A mobile wrapping machine carries its lift mast on this piece, which passes up to 700 N m, tipping the mast backward, into a welded steel chassis; weight is unwelcome here, behind the rear axle. Measured from the mast's foot on its centre line, the 204 mm wide mast lies against the rear face and has M10 threads at y ±55, z 280 and 480, and a cable bundle passes through a 32 mm grommet hole at y −62, z 380. In front, an 8 mm deck ends against it with its top at z 232, two 6 mm gussets meet it at y ±86 up to z 515, and two chassis side plates stand 480 mm apart inside, up to the deck; 300 are needed a year.

The piece has to spread a bending moment into thin chassis plates, so it is a flat 8 mm S235 plate, laser-cut, welded in and powder-coated with the chassis.

Below, it is 480 mm wide and fills the space between the side plates, so both its edges can be welded. Its shoulders stand 8 mm above the deck, which leaves room for a weld along the deck's edge. Above them it narrows to 200 mm, enough to back the mast and take both gussets.

The bolt rows are 200 mm apart: 700 N m gives 3.5 kN a row, or 1.75 kN a bolt, which is light for M10. The holes are 11 mm.

Two windows, 140 x 170 and 56 x 155 mm, take out 2 kg. The mast covers both. The upper one leaves 18 mm of steel beside the cable hole and over 35 mm to the bolt holes.

The model, in CadQuery:

```python
"""Mast seat."""

import cadquery as cq

CLEAR = {3: 3.4, 4: 4.5, 5: 5.5, 6: 6.6, 8: 9, 10: 11, 12: 13, 16: 17.5}

DECK_Z = 262
SIDE_T = 5
AXLE_BOX = 245
MAST_Z = 30
SEAT_T = 8
SEAT_H = 530
SEAT_WINDOWS = [(-70, 70, 30, 200), (-28, 28, 300, 455)]  # the mast covers them
MAST_BOLTS = [(y, z) for y in (-55, 55) for z in (280, 480)]
HARNESS = (-62, 380)
HARNESS_D = 32

wide, shoulder = AXLE_BOX - SIDE_T, DECK_Z - MAST_Z + 8
part = (
    cq.Workplane("YZ")
    .polyline([(-wide, -5), (wide, -5), (wide, shoulder), (100, shoulder), (100, SEAT_H), (-100, SEAT_H), (-100, shoulder), (-wide, shoulder)])
    .close()
    .extrude(-SEAT_T)
)
part = part.edges("|X").edges(">Z").fillet(10)
part = part.edges("|X").edges(cq.selectors.BoxSelector((-SEAT_T, -101, shoulder - 1), (0, 101, shoulder + 1))).fillet(20)
part = part.edges("|X").filter(lambda e: abs(e.Center().y) > wide - 1 and e.Center().z > 0).fillet(3)

part = part.cut(cq.Workplane("YZ").pushPoints(MAST_BOLTS).circle(CLEAR[10] / 2).extrude(-SEAT_T))
part = part.cut(cq.Workplane("YZ").center(*HARNESS).circle(HARNESS_D / 2).extrude(-SEAT_T))
for y0, y1, z0, z1 in SEAT_WINDOWS:
    window = (
        cq.Workplane("YZ")
        .center((y0 + y1) / 2, (z0 + z1) / 2)
        .rect(y1 - y0, z1 - z0)
        .extrude(-SEAT_T)
        .edges("|X")
        .fillet(20)
    )
    part = part.cut(window)

result = part
```
